Between the battery and the circuit board of a toy quadcopter goes a part that carries the board and keeps the battery in. Heights are from the ground, x forward from the centre. The pouch is 20 mm wide, its top at 13.45 mm, or 13.95 mm when swollen. It slides in from the rear until its rounded rear shoulder is at x = -15, and a parent must free it by hand with about 5 N. Below are two walls, tops at 13.5 mm, y = ±10.9, and two 2.4 mm posts at (0, ±12.7), tops at 14.95 mm, that take the board's screws. The canopy presses down at 14.95 mm, at x = ±7.6, y = ±12. The board, 28 x 22 x 0.8 mm plus a 4.4 mm wide screw ear over each post, lies at 16.4 mm, with 1.4 mm notches at (4.4, 11.2) and (5.8, -11.2). Two 1.3 mm power leads leave rearward at y = ±1, just under board height; tugs mustn't reach their solder. We build 100,000 a year.

One ABS moulding does all three jobs: roof, catch and lead clamp. It is a 1 mm plate with its underside at 13.95 mm, so even a swollen pouch fits beneath. Rails 0.9 mm wide stand on the walls and carry the board's long edges. Two pins, unevenly placed, let the board in one way only.

The catch is two tongues, 10.5 mm long and 5.5 mm wide, thinning from 1.7 mm at the root to 1 mm. Each nose hangs 0.6 mm below the cell's top. As a new cell passes, the strain is at most 1.5 x 1.7 x 0.6 / 10.5² = 1.4%, which ABS stands briefly. The lead-in slopes at 25 degrees and the holding face at 55, so a firm push frees the cell; the 5 N is still to be tested. A swollen one lifts the noses 1.1 mm, still below the board, but at up to 2.5%, so it must be replaced.

At the rear, a comb with 1.0 mm slots squeezes the 1.3 mm leads over 3 mm.

CAD program (CadQuery, mm):

```python
"""Deck. A plate between cell and board. Two tongues ride up on the entering cell and drop behind its shoulder"""

import math
import cadquery as cq

SEAM = 13.5
WALL = 0.95
DRAFT = 1
RIB, LEAD_IN = 0.9, 0.3
PLAY = 0.2  # on the diameter of a moulded seat
SMALL_BOSS_D = 2.4
CELL_L = 30
CELL_W = 20
CELL_H = 7.5
CELL_SEAL = 3
CELL_FRONT, BELLY = 12, 5
CELL_Z = BELLY + WALL
CELL_SHOULDER = CELL_FRONT - CELL_L + CELL_SEAL
BAY_W, BAY_H = CELL_W + 0.6, CELL_H + 0.5
BOARD_T = 0.8
BOARD_Z = 16.4
BOARD_TOP = BOARD_Z + BOARD_T
EAR_Y = 12.7
EAR_W = 4.4
BOARD_HOLE_D = 1.4
KEY_PINS, KEY_D = [(4.4, 11.2), (5.8, -11.2)], 1.2  # in notches of the board's edges: it fits one way only
DECK_T, DECK_Z = 1, CELL_Z + BAY_H
DECK_TOP = DECK_Z + DECK_T
DECK_REAR, DECK_GAP = -16.8, 1
RAIL_L = 19
WING_Y = 12.4
SPINE_W, COMB_L, COMB_SLOT = 5.6, 3.2, 1  # each slot squeezes a 1.3 lead by a quarter
TONGUE_L, TONGUE_ROOT_T = 10.5, 1.7  # it thins to DECK_T at the nose, and runs out as far into the plate
NOSE_DROP, NOSE_LAND, NOSE_HOLD, NOSE_RAMP = 0.6, 0.3, 55, 25  # below the cell's top; flat; angles of the holding face and the lead-in
NOSE_X = CELL_SHOULDER + 0.2  # the holding face bears on the cell's rounded shoulder, keeps it against the stop wall and lets go at 4 to 6 N
TONGUE_ROOT = NOSE_X + TONGUE_L
TONGUE_Y = (SPINE_W / 2 + DECK_GAP, BAY_W / 2 - DECK_GAP)
NOSE_Z = CELL_Z + CELL_H - NOSE_DROP
TONGUE_TIP = NOSE_X - NOSE_LAND - (DECK_Z - NOSE_Z) / math.tan(math.radians(NOSE_RAMP))
PLUG_PITCH = 2
BOARD_HOLES = [(0, EAR_Y), (0, -EAR_Y)]
SIDES = (1, -1)


def post(d, z_small, z_large):
    """A drafted round post, d across at z_small and growing toward z_large."""
    grown = d / 2 + abs(z_large - z_small) * math.tan(math.radians(DRAFT))
    return (
        cq.Workplane("XZ")
        .polyline([(0, z_small), (d / 2, z_small), (grown, z_large), (0, z_large)])
        .close()
        .revolve(360, (0, 0), (0, 1))
    )


def wedge(x0, x1, y0, y1, z_small, z_large, draft=DRAFT):
    """A drafted block that has these sizes at z_small and grows toward z_large."""
    length, width = abs(x1 - x0), abs(y1 - y0)
    grow = 2 * abs(z_large - z_small) * math.tan(math.radians(draft))
    return (
        cq.Workplane("XY", origin=((x0 + x1) / 2, (y0 + y1) / 2, z_small))
        .rect(length, width)
        .workplane(offset=z_large - z_small)
        .rect(length + grow, width + grow)
        .loft(ruled=True)
    )


inner, outer = TONGUE_Y
plan = cq.Workplane("XY", origin=(0, 0, DECK_Z))
front = CELL_FRONT + DECK_T
part = (
    plan.center((front - RAIL_L / 2) / 2, 0)
    .rect(front + RAIL_L / 2, BAY_W + 2 * DECK_T)
    .extrude(DECK_T)
    .edges("|Z and >X")
    .fillet(DECK_T)
)
wings = plan.rect(RAIL_L, 2 * WING_Y).extrude(DECK_T).edges("|Z").fillet(DECK_T / 2)
ears = plan.slot2D(2 * EAR_Y + EAR_W, EAR_W, 90).extrude(DECK_T)
spine = plan.center(DECK_REAR / 2, 0).rect(-DECK_REAR, SPINE_W).extrude(DECK_T)
tongues = (
    plan.pushPoints([(TONGUE_TIP / 2, side * (inner + outer) / 2) for side in SIDES])
    .rect(-TONGUE_TIP, outer - inner)
    .extrude(DECK_T)
)
gaps = (
    plan.pushPoints([(TONGUE_ROOT - TONGUE_L / 2, side * y) for side in SIDES for y in (inner - DECK_GAP / 2, outer + DECK_GAP / 2)])
    .slot2D(TONGUE_L, DECK_GAP)
    .extrude(DECK_T)
)
part = part.union(wings).union(ears).union(spine).union(tongues).cut(gaps)
part = part.edges(cq.selectors.NearestToPointSelector((DECK_REAR, 0, DECK_Z))).chamfer(2 * LEAD_IN)

for side in SIDES:
    tongue = (  # nose and back
        cq.Workplane("XZ", origin=(0, side * (inner + outer) / 2, 0))
        .polyline([(TONGUE_TIP, DECK_Z), (NOSE_X - NOSE_LAND, NOSE_Z), (NOSE_X, NOSE_Z), (NOSE_X + (DECK_Z - NOSE_Z) / math.tan(math.radians(NOSE_HOLD)), DECK_Z)])
        .close()
        .polyline([(NOSE_X, DECK_TOP), (TONGUE_ROOT + TONGUE_L, DECK_TOP), (TONGUE_ROOT + RIB / 2, DECK_Z + TONGUE_ROOT_T)])
        .close()
        .extrude((outer - inner) / 2, both=True)
    )
    part = part.union(tongue)
    rail = (0.1 - RAIL_L / 2, RAIL_L / 2 - 0.1, side * ((BAY_W + DECK_T - RIB) / 2), side * ((BAY_W + DECK_T + RIB) / 2))
    part = part.union(wedge(*rail, SEAM, DECK_Z)).union(wedge(*rail, BOARD_Z, DECK_TOP))  # stands on the bay's wall, and carries the board's edge
    part = part.union(wedge(DECK_REAR + COMB_L - 0.1, TONGUE_ROOT + RIB / 2, side * (SPINE_W / 2 - 0.1), side * (SPINE_W / 2 - 0.1 - RIB), DECK_TOP + DECK_T, DECK_TOP))  # stiffens the spine
part = part.union(wedge(TONGUE_ROOT + 0.1, TONGUE_ROOT + 0.1 + RIB, -BAY_W / 2 - RIB / 2, BAY_W / 2 + RIB / 2, DECK_TOP + DECK_T, DECK_TOP))  # stiffens the tongues' roots

part = part.union(wedge(DECK_REAR + 0.1, DECK_REAR + COMB_L, 0.05 - SPINE_W / 2, SPINE_W / 2 - 0.05, BOARD_Z, DECK_TOP))  # comb
outline = [(COMB_SLOT / 2 - 0.02, DECK_TOP), (COMB_SLOT / 2, BOARD_Z - LEAD_IN), (COMB_SLOT / 2 + LEAD_IN / 2, BOARD_Z)]
for side in SIDES:
    part = part.cut(
        cq.Workplane("YZ", origin=(DECK_REAR, side * PLUG_PITCH / 2, 0))
        .polyline(outline + [(-y, z) for y, z in outline[::-1]])
        .close()
        .extrude(COMB_L + 1)
    )

for x, y in BOARD_HOLES:  # spacers, which sit on the lower shell's bosses
    part = part.union(post(EAR_W - PLAY, BOARD_Z, DECK_TOP).translate((x, y, 0)))
    part = part.cut(post(SMALL_BOSS_D + PLAY, DECK_TOP, DECK_Z).translate((x, y, 0)))
    part = part.cut(post(BOARD_HOLE_D, DECK_TOP, BOARD_Z).translate((x, y, 0)))
for x, y in KEY_PINS:
    part = part.union(post(KEY_D, BOARD_TOP + LEAD_IN, DECK_TOP).translate((x, y, 0)))
part = part.edges(">Z").chamfer(LEAD_IN)

result = part
```
